Behind this door lie the three AAA cells of a 600 V CAT III meter. Only a tool may open it.
- x is measured from the centre line, y from the meter's foot, z from the case's seam toward the back.
- Opening in the rear shell: 39.6 mm wide from y 20.4 to 80.4, then a peak round (0, 85.7). Its ledge is at z 13.4, the case's face at z 15.
- At the lower edge, a slot 10.6 mm wide leads under a lip between z 12 and 15, with room down to y 18.8.
- An M2 thread at (0, 85.7) starts at z 11.8, in a 7.4 mm recess.
- A groove 3 mm deep surrounds the cells, at x 17.3 to 18.9 on either side, y 22.3 to 24.8 at the lower end and y 78.4 to 80 at the upper end.
- The cells reach z 13.15.
- From the door's seam to the cells, surfaces should measure about 12 mm.
- 1 m falls.
- 100,000 a year.

One screw is to hold the door, so its other end must hook in. It is injection moulded in ABS V0, which takes falls and resists flame.

- The plate is 1.6 mm thick, but 1.2 mm within a sunk panel of 32.6 x 44 mm, and fills the recess flush with the case.
- The hook is 10 mm wide and reaches 1.3 mm under the shell's lip. Its toe lies outside the plate's outline, so the mould needs no slide.
- A skirt 1.1 mm thick and 2.75 mm deep stands in the groove, with 0.25 mm of play on each side. The way to the cells goes down and up round it, which adds 5.5 mm. Near the hook it is only 1.5 mm deep and has more play, because the door swings in there.
- A 0.6 mm chamfer leads the deeper skirt in.
- At the peak a 7 mm boss reaches down to the thread, so the screw does not bend the plate. The screw's head is sunk, with 1.4 mm of plastic under it.

The part in build123d (millimetres):

```python
"""Battery door."""

from build123d import *

FACE = 15
PANEL_DEEP = 0.4
DOOR_W, DOOR_YS, DOOR_R, DOOR_T, DOOR_GAP = 39.2, (20.6, 80.2), 4.5, 1.6, 0.2
PEAK_W, PEAK_R, DOOR_SCREW = 16, 4.2, (0, 85.7)
PEAK_FLAT = 89.5  # a flat for the gate
DOOR_PANEL, DOOR_PANEL_Y, DOOR_RIB, DOOR_RIB_Y = (32.6, 44), 50.6, (24, 0.5), 35
LEDGE = FACE - DOOR_T
HOOK_W, HOOK_LEG, HOOK_TOE, HOOK_H, INSERT_Z, DOOR_BOSS, WELL_WALL = 10, 2.1, 1.5, 3, 11.8, 7, 1.4
GROOVE, GROOVE_H, SKIRT_PLAY = (1.1, 2.7), 3, 0.25  # the door's skirt makes the way from the seam to the cells about 12 long
SWING_ROOM, SWING_H, SKIRT_LEAD = 0.9, 1.5, 0.6  # at the hook it is shallow and stands off, for the door to swing
CELL_PITCH = 10.8
CELL_L = 44.3
WELL_Y = 51.6
PLATE_T = 0.4
PIP_H = 0.7
CELL_SPRING = (3.7, 0.4, 5.6)  # outside, wire, fitted length: it lands within the minus pole's flat of 4.3
WELL_HALF = (PIP_H + CELL_L + CELL_SPRING[2]) / 2
MIN, MID, MAX = Align.MIN, Align.CENTER, Align.MAX


def block(outline, z0, z1, taper=1, edge=0):
    """The outline at z0, narrowing by its draft toward z1, where its edge may be rounded."""
    start = Plane((0, 0, z0), z_dir=(0, 0, z1 - z0))
    with BuildPart() as solid:
        for face in outline.faces():
            prism = extrude(Pos(Z=z0) * face, abs(z1 - z0), dir=start.z_dir, mode=Mode.PRIVATE).solid()
            add(prism.draft([f for f in prism.faces() if abs(f.normal_at().Z) < 0.5], start, taper) if taper else prism)
        if edge:
            fillet(solid.edges().filter_by_position(Axis.Z, z1 - 0.01, z1 + 0.01), edge)
    return solid.part


def discs(d, *places):
    with BuildSketch() as sketch, Locations(*places):
        Circle(d / 2)
    return sketch.sketch


def slabs(w, h, *places, r=0):
    with BuildSketch() as sketch, Locations(*places):
        RectangleRounded(w, h, r) if r else Rectangle(w, h)
    return sketch.sketch


def area(x0, x1, y0, y1):
    return slabs(x1 - x0, y1 - y0, ((x0 + x1) / 2, (y0 + y1) / 2))


def band(y0=0, y1=220):
    return area(-50, 50, y0, y1)


def grown(outline, by):
    """The outline moved out by so much, in lines and true arcs."""
    if not by:
        return outline
    wire = outline.face().outer_wire().offset_2d(by, kind=Kind.INTERSECTION)
    edges = [e if e.geom_type in (GeomType.LINE, GeomType.CIRCLE) else Edge.make_three_point_arc(e @ 0, e @ 0.5, e @ 1) for e in wire.edges()]
    with BuildSketch() as sketch:
        make_face(edges)
    return sketch.sketch


def door_outline(gap=0):
    low, high = DOOR_YS
    with BuildSketch() as door:
        add(slabs(DOOR_W, high - low, (0, (low + high) / 2), r=DOOR_R))
        Polygon((-PEAK_W / 2, high), (PEAK_W / 2, high), (0, DOOR_SCREW[1] + 2 * PEAK_R), align=None)
        fillet(door.vertices().sort_by(Axis.Y)[-1], PEAK_R)
    return grown(door.sketch, gap)


def well(wall, lower=0):
    """The cells' well grown by a wall, and by so much more at its lower end."""
    return slabs(3 * CELL_PITCH + 2 * wall, 2 * (WELL_HALF + PLATE_T + wall) + lower, (0, WELL_Y - lower / 2), r=wall)


skirt = well(GROOVE[1] - SKIRT_PLAY, SWING_ROOM) - well(GROOVE[0] + SKIRT_PLAY, SWING_ROOM)
with BuildPart() as door:
    add(block(well(GROOVE[1] - SKIRT_PLAY, SWING_ROOM), LEDGE, LEDGE - GROOVE_H + SKIRT_PLAY, 0))  # the skirt and its lead-in
    chamfer(door.edges().group_by(Axis.Z)[0], SKIRT_LEAD)
    add(block(well(GROOVE[0] + SKIRT_PLAY, SWING_ROOM) + band(y1=WELL_Y - WELL_HALF), LEDGE, 0, 0), mode=Mode.SUBTRACT)
    add(block(skirt, LEDGE, LEDGE - SWING_H, 0))
    add(block(door_outline() & band(y1=PEAK_FLAT), LEDGE, FACE, edge=0.3))
    add(block(slabs(*DOOR_PANEL, (0, DOOR_PANEL_Y), r=1.5), FACE, FACE - PANEL_DEEP, 0), mode=Mode.SUBTRACT)
    add(block(slabs(*DOOR_RIB, (0, DOOR_RIB_Y)), FACE - PANEL_DEEP, FACE - 0.1, 0))
    add(block(discs(DOOR_BOSS, DOOR_SCREW), LEDGE, INSERT_Z))
    add(block(discs(4.8, DOOR_SCREW), FACE, LEDGE - 0.2, 0), mode=Mode.SUBTRACT)
    add(block(discs(2.4, DOOR_SCREW), FACE, INSERT_Z, 0), mode=Mode.SUBTRACT)
    with Locations((0, DOOR_YS[0], LEDGE - HOOK_H)):  # the hook
        Box(HOOK_W, HOOK_LEG, HOOK_H, align=(MID, MIN, MIN))
        Box(HOOK_W, HOOK_TOE, HOOK_H - WELL_WALL - DOOR_GAP, align=(MID, MAX, MIN))

result = door.part
```
